Design the spring that opens a pair of punch pliers when the hand lets go. It has to stay hidden inside the levers.

Take the pivot centre as datum, with the handles running backward. A 5.9 mm pin runs through the pivot, and the space along it is 9 mm between the walls of the inner lever. With the tool open, the inside of the upper handle's back is 17 mm above the pivot at 28 mm behind it. The inside of the lower one is 27.6 mm below at 24 mm behind, and slopes down to the rear at 27°. Squeezing brings the handles 13° closer.

At the handle ends, 153 mm from the pivot, the spring should push with 1 to 5 N over the whole stroke. It must not go slack when open. 200,000 a year.

The pin is already there, so I wind a torsion spring round it and let a straight leg reach into each handle. The legs are 32 and 36 mm long and touch the insides of the two backs.

The wire is 1.6 mm spring steel, in about 3.3 turns of 8.6 mm mean diameter. The coil is 7.3 mm high in the 9 mm space. Its 7 mm bore shrinks by about 0.1 mm in the squeeze and still clears the pin.

With a third of the legs counted in, the rate is 206,000 × 0.32 / 112 = 590 N·mm per radian. The spring is fitted wound by 30°, which gives 2.0 N at the handle ends, so nothing rattles when open. The squeeze adds 13° and brings it to 2.9 N. The wire then bends at about 1,100 MPa, which is a job for spring wire only. It is coiled on a wire machine and stress-relieved.

CAD program (FreeCAD, mm):

```python
"""Return spring, drawn as fitted in the open tool, already wound by 30 degrees.

Coil it to its free shape: legs 93 degrees apart instead of the 63 drawn, and the coil 0.2 mm wider.
"""

import math

import FreeCAD as App
import Part
from FreeCAD import Vector

WIRE = 1.6
COIL_R = 4.3
COIL_PITCH = 1.7
COILS = 3
UPPER_LEG, LOWER_LEG = (32, 158), (36, 221.1)  # length, direction
COIL_WRAP = COILS * 360 + 180 - (LOWER_LEG[1] - UPPER_LEG[1])
COIL_HEIGHT = COIL_PITCH * COIL_WRAP / 360


def toward(radius, angle):
    a = math.radians(angle)
    return Vector(radius * math.cos(a), radius * math.sin(a), 0)


def spring_leg(end, leg):
    """A leg drawn out of an end face of the coil; the upper one reaches into the upper handle."""
    return end.extrude(toward(*leg))


coil = Part.Wire(Part.makeHelix(COIL_PITCH, COIL_HEIGHT, COIL_R))
coil.Placement = App.Placement(
    Vector(0, 0, -COIL_HEIGHT / 2), App.Rotation(Vector(0, 0, 1), LOWER_LEG[1] + 90)
)
helix = coil.Edges[0]
start = helix.FirstParameter
profile = Part.Wire(Part.makeCircle(WIRE / 2, helix.valueAt(start), helix.tangentAt(start)))
spring = coil.makePipeShell([profile], True, True)

ends = [face for face in spring.Faces if isinstance(face.Surface, Part.Plane)]
lower_end, upper_end = sorted(ends, key=lambda face: face.CenterOfMass.z)

result = spring.fuse(spring_leg(lower_end, LOWER_LEG)).fuse(spring_leg(upper_end, UPPER_LEG))
Part.show(result)
```
